A furnace's control console slides onto the front of its steel base and must come off again for service. Design the piece on each side that guides and holds it.

Datum: front edge of the base's side wall, at mid-height. The wall is 2 mm thick and the piece sits on its inner face. The console's 1.5 mm cheek slides back over the outside of the piece until it nearly meets the wall's edge. Each cheek has two 5.5 mm holes for M5 screws, 25 mm in front of the datum and 100 mm above and below it; the screws go in from outside, and nobody can reach behind.

The console weighs up to 10 kg and someone may lean on one end of it with 150 N, so one side can carry 200 N, up to 118 mm in front of the wall. Inside the console there is room for 70 mm forward, 130 mm below the datum and 116 mm above it; higher up, on the left, an arm on the door's hinge pin turns close to the cheek. Indoor use. 600 a year.

The cheek needs a flat face in the plane of the wall's inner side, so the piece is a flat 2 mm DC01 plate, 222 mm high, welded inside the wall. It laps the wall by 20 mm and reaches 40 mm forward, past the screws at 25 mm.

Strength is no issue. 200 N × 118 mm = 23.6 N·m on a section 2 × 222 mm gives about 1.4 MPa. The height is there to take both screws, 200 mm apart, and to keep the console square.

A further 14 mm in front is bent inward by 4 mm. A cheek that arrives a little out of line then rides onto the plate instead of butting against its edge.

The screws have no access from behind, so the plate has two 6.4 mm holes for M5 clinch nuts. The plate is the same above and below its middle, so one laser-cut and folded part serves both sides.

The part in OpenSCAD (millimetres):

```openscad
// Console lug. The origin is the middle of the flat's outer face, 10 mm in front
// of the brief's datum; x points back along the wall, z into the base.

$fn = 96;

THICK = 2;
CLINCH_HOLE = 6.4;
CONSOLE_SCREW_Y = -25;
CONSOLE_SCREW_PITCH = 200;
LUG_W = 60;
LUG_H = 222;
LUG_Y = -10;
LUG_LEAD_IN = [14, 4];  // run, rise

eps = 0.01;

function arc(centre, r, from, to, steps = 8) =
    [for (i = [0 : steps]) let (a = from + (to - from) * i / steps)
        centre + r * [cos(a), sin(a)]];

// Section of the sheet: a flat with its lead-in bent up at the left.
module profile(t) {
    x = LUG_W / 2;
    z = t / 2;
    radius = 1.5 * t;  // to the middle of the sheet
    angle = atan2(LUG_LEAD_IN[1], LUG_LEAD_IN[0]);
    centre = [-x + radius * tan(angle / 2), z + radius];
    tip = [-x - LUG_LEAD_IN[0], z + LUG_LEAD_IN[1]];
    half = t / 2 * [sin(angle), cos(angle)];

    polygon(concat(
        [tip - half],
        arc(centre, radius + t / 2, 270 - angle, 270),
        [[x, 0], [x, t]],
        arc(centre, radius - t / 2, 270, 270 - angle),
        [tip + half]
    ));
}

// Holes through the flat, one at each console screw.
module holes(d) {
    for (side = [-1, 1])
        translate([CONSOLE_SCREW_Y - LUG_Y, side * CONSOLE_SCREW_PITCH / 2, -eps])
            cylinder(d = d, h = THICK + 2 * eps);
}

module lug() {
    difference() {
        rotate([90, 0, 0])
            linear_extrude(height = LUG_H, center = true)
                profile(THICK);
        holes(CLINCH_HOLE);
    }
}

lug();
```
